This plate hangs a truck's steered drive wheel from two shelves and carries the steering gearmotor. Datum: the steering axis, x forward, y left, and the plate's underside.

- Slewing ring below: pilot 160, six M8 screws on radius 87, the first at 30°.
- Gearmotor above, at (0, -150): pilot 60, 8 deep; four M6 screws on a 74 square. Its pinion meshes with the ring's gear.
- Shelves begin at y = ±188. They have M12 threads at x = -70, 0, 70 and an 8 mm dowel at x = 35, all at y = ±218.
- An M12 x 1 proximity switch at (55.5, -96).
- Loads: 5.6 kN upward through the ring; 3.4 kN horizontally at the floor, 310 below.
- A wall stands at x = -98; the shelves end at x = 122.
- 120 a year.

Gear mesh decides this part: the two pilots must lie 150 mm apart, so both belong in one plate, bored in one set-up. At 120 a year the plate is plasma-cut from 20 mm S355, then drilled in a jig. A casting would need a pattern and the same boring.

It measures 216 x 470, which leaves 2 mm to the wall and to the shelves' front edges, and laps each shelf by 47. The weakest section runs across the large bore, where 56 mm of width remains. Half the wheel load there gives 2.8 kN x 163 mm from the bolts = 456 N m, or 122 MPa on 56 x 20. The ring's bolted-on hub stiffens it, but a sideways force adds bending, so both together are to be tested.

The horizontal force tips the plate with 1.05 kN m, about 3.8 kN on each end bolt; the wheel's load adds 0.9, and the sum is little for M12. The dowels set the position, so the 13.5 bolt holes can be free fits. The gearmotor's and switch's threads are cut straight into the plate.

The part in FreeCAD (millimetres):

```python
"""Drive flange."""

import math
import FreeCAD as App
import Part
from FreeCAD import Vector

MODULE = 2.5
RING_TEETH = 100
PINION_TEETH = 20
PINION_Y = -MODULE * (RING_TEETH + PINION_TEETH) / 2
FLANGE_T, FLANGE_X, FLANGE_Y, FLANGE_BORE, REDUCER_PILOT = 20, (-96, 120), 235, 160, 60
FLANGE_BOLTS, FLANGE_DOWEL = [(x, 218) for x in (-70, 0, 70)], (35, 218)
LEAD_IN = 0.5
CLEAR = {3: 3.4, 4: 4.5, 5: 5.5, 6: 6.6, 8: 9, 10: 11, 12: 13.5, 16: 17.5}
SIDES = (-1, 1)  # right, left


def polar(r, *angles):
    return [(r * math.cos(math.radians(a)), r * math.sin(math.radians(a))) for a in angles]


def square(pitch):
    return [(x * pitch / 2, y * pitch / 2) for x in SIDES for y in SIDES]


def block(x, y, z, radius):
    """A block between two x, two y and two z; radius rounds its upright edges."""
    box = Part.makeBox(x[1] - x[0], y[1] - y[0], z[1] - z[0], Vector(x[0], y[0], z[0]))
    upright = [e for e in box.Edges if e.BoundBox.ZLength > (z[1] - z[0]) / 2]
    return box.makeFillet(radius, upright)


def bore(d, z0, z1, points=((0, 0),)):
    return [Part.makeCylinder(d / 2, z1 - z0, Vector(x, y, z0)) for x, y in points]


def seat(d, z0, z1, points=((0, 0),)):
    """Reamed or bored holes, with a lead-in at each end."""
    tools = bore(d, z0, z1, points)
    for x, y in points:
        tools.append(Part.makeCone(d / 2 + LEAD_IN, d / 2, LEAD_IN, Vector(x, y, z0)))
        tools.append(Part.makeCone(d / 2, d / 2 + LEAD_IN, LEAD_IN, Vector(x, y, z1 - LEAD_IN)))
    return tools


RING_TAPS = polar(87, *range(30, 360, 60))
REDUCER_SCREWS, HOME_AT = square(74), polar(111, -60)[0]

holes = seat(FLANGE_BORE, 0, FLANGE_T)
holes += seat(REDUCER_PILOT, 0, FLANGE_T, [(0, PINION_Y)])
holes += bore(CLEAR[12], 0, FLANGE_T, [(x, s * y) for x, y in FLANGE_BOLTS for s in SIDES])
holes += seat(8, 0, FLANGE_T, [(FLANGE_DOWEL[0], s * FLANGE_DOWEL[1]) for s in SIDES])
holes += bore(CLEAR[8], 0, FLANGE_T, RING_TAPS)
holes += bore(6, 0, FLANGE_T, [(x, PINION_Y + y) for x, y in REDUCER_SCREWS])
holes += bore(12, 0, FLANGE_T, [HOME_AT])  # M12 x 1, for the straight-ahead switch

part = block(FLANGE_X, (-FLANGE_Y, FLANGE_Y), (0, FLANGE_T), 12)
for hole in holes:
    part = part.cut(hole)

result = part.removeSplitter()
Part.show(result)
```
